Ten times a year we need the last link of a prosthetic thumb, the one that presses an egg or a cup against the index finger with 3.3 N. Measure from the centre of its joint's pin, x toward the tip, z out of the back.

The 3 mm pin is held in a fork 10.6 mm wide, with cheeks of 9.1 mm radius. With the thumb straight, the fork's floor is 6.93 mm behind the pin above the axis, and slopes to 10 mm behind at 9.5 mm below. The link bends from 0 to 90° and needs a stop at each end.

Two 0.8 mm nylon lines cross the joint, 5.2 mm above the pin and 3 mm below it. Both end at this link, each in a crimped bead of 3.6 mm. The lower one closes the thumb with 32 N.

The taut line lies on the outer wall of its hole, 3.6 mm from the pin, so 32 N gives 115 N mm. With the tip 15 mm out that is 7.7 N, over twice the pinch.

Only one end has a joint, so the link is a single ABS print. Its blunt end, a rim 20.6 mm across, carries both beads: the lines' holes are 2 mm, and a 3.6 mm bead can't enter. The lower hole slopes from 3 mm below the axis at the joint to 5.2 mm below at the tip.

The tongue is 10 mm wide, with 0.3 mm of play a side, and is drilled to 3.3 mm so that it turns on the pin. Its square back ends 0.1 mm short of the fork's floor and stops the thumb when straight. The underside meets the floor's slope at 90°. A 2.6 mm slot round a drum leads the lines past the pin and keeps them off it as the joint bends.

CAD program (CadQuery, mm):

```python
"""Thumb end link."""

import math
import cadquery as cq

length, near, far = 15, 19.8 / 2, 20 / 2  # from the pin to the tip; radius at the pin and at the tip
tongue, over, under = 10, 5.2, (3, 5.2)  # width of the tongue; height of the opening line, depth of the closing line at the pin and at the tip
STOP_GAP, NOSE_GAP = 0.1, 0.5  # from the end of the fork to its square back, and to its round nose
REACH, SHOULDER_IN = 0.7, 0.4  # depth of a fork past its pin, in radii; shoulder inside the radius
PIN_FREE = 3.3  # the filament pin's hole in the tongue
CHANNEL_D = 2
PALM_CHANNEL_D = 2.4
LINE_SLOT, SLOT_BACK, DRUM_GAP = 2.6, 0.4, (0.6, 0.2)  # slot in each tongue, round a drum that keeps the levers of the opening and the closing line
TIP_EDGE, THUMB_RIM = 0.5, (20.6, 4)  # the tip is bevelled, and the thumb ends in a rim: diameter, length

# Through the pin's middle and square to it: x points toward the free end, y out of the back.
side_view = cq.Plane(origin=(0, 0, 0), xDir=(-1, 0, 0), normal=(0, 1, 0))

rim = cq.Workplane("YZ", origin=(length - THUMB_RIM[1], 0, 0)).circle(THUMB_RIM[0] / 2).extrude(THUMB_RIM[1])
link = (
    cq.Workplane("XY")
    .moveTo(-near, near)
    .spline([(0, near), (length, far)], includeCurrent=True)
    .lineTo(length, 0)
    .lineTo(-near, 0)
    .close()
    .revolve(360, (0, 0, 0), (1, 0, 0))
    .union(rim)
    .faces(">X")
    .edges()
    .chamfer(TIP_EDGE)
    .rotate((0, 0, 0), (1, 0, 0), -90)
)

# Square at the back, where it stops the joint when straight, and round underneath.
stop, nose = REACH * near - STOP_GAP, REACH * near - NOSE_GAP
shoulder = near - SHOULDER_IN
profile = (
    cq.Workplane(side_view)
    .moveTo(0, -nose)
    .lineTo(-shoulder, -near)
    .lineTo(-2 * near, -near)
    .lineTo(-2 * near, 2 * near)
    .lineTo(stop, 2 * near)
    .lineTo(stop, near / 2)
    .lineTo(nose, 0)
    .threePointArc((nose * math.sqrt(0.5), -nose * math.sqrt(0.5)), (0, -nose))
    .close()
    .extrude(tongue / 2, both=True)
)
tip = cq.Workplane("XY", origin=(shoulder, 0, 0)).box(2 * near, 4 * near, 4 * near, centered=(False, True, True))
link = link.intersect(profile.union(tip))

back, top, bottom = under[0] + SLOT_BACK, over - DRUM_GAP[0], DRUM_GAP[1] - under[0]
slot_top = over + PALM_CHANNEL_D / 2 + 0.1
middle = (top + bottom) / 2
slot = (
    cq.Workplane(side_view)
    .center(-back + 1.5 * near, slot_top - 1.5 * near)
    .rect(3 * near, 3 * near)
    .extrude(LINE_SLOT / 2, both=True)
)
# the drum, and its root
drum = cq.Workplane(side_view).center(0, middle).circle((top - bottom) / 2).extrude(LINE_SLOT, both=True)
root = (
    cq.Workplane(side_view)
    .center(-near / 2, middle)
    .rect(near, top - bottom - PALM_CHANNEL_D)
    .extrude(LINE_SLOT, both=True)
)
link = link.cut(slot.cut(drum).cut(root))

pin_hole = cq.Workplane(side_view).circle(PIN_FREE / 2).extrude(tongue / 2 + 1, both=True)
link = link.cut(pin_hole)

# Both mouths of each line's hole: the opening line, then the closing line
for start, end in (
    (cq.Vector(back, 0, over), cq.Vector(length, 0, over)),
    (cq.Vector(back, 0, -under[0]), cq.Vector(length, 0, -under[1])),
):
    along = (end - start).normalized()
    channel = (
        cq.Workplane(cq.Plane(origin=start - along * 0.6, normal=along))
        .circle(CHANNEL_D / 2)
        .extrude((end - start).Length + 2)
    )
    link = link.cut(channel)

result = link
```
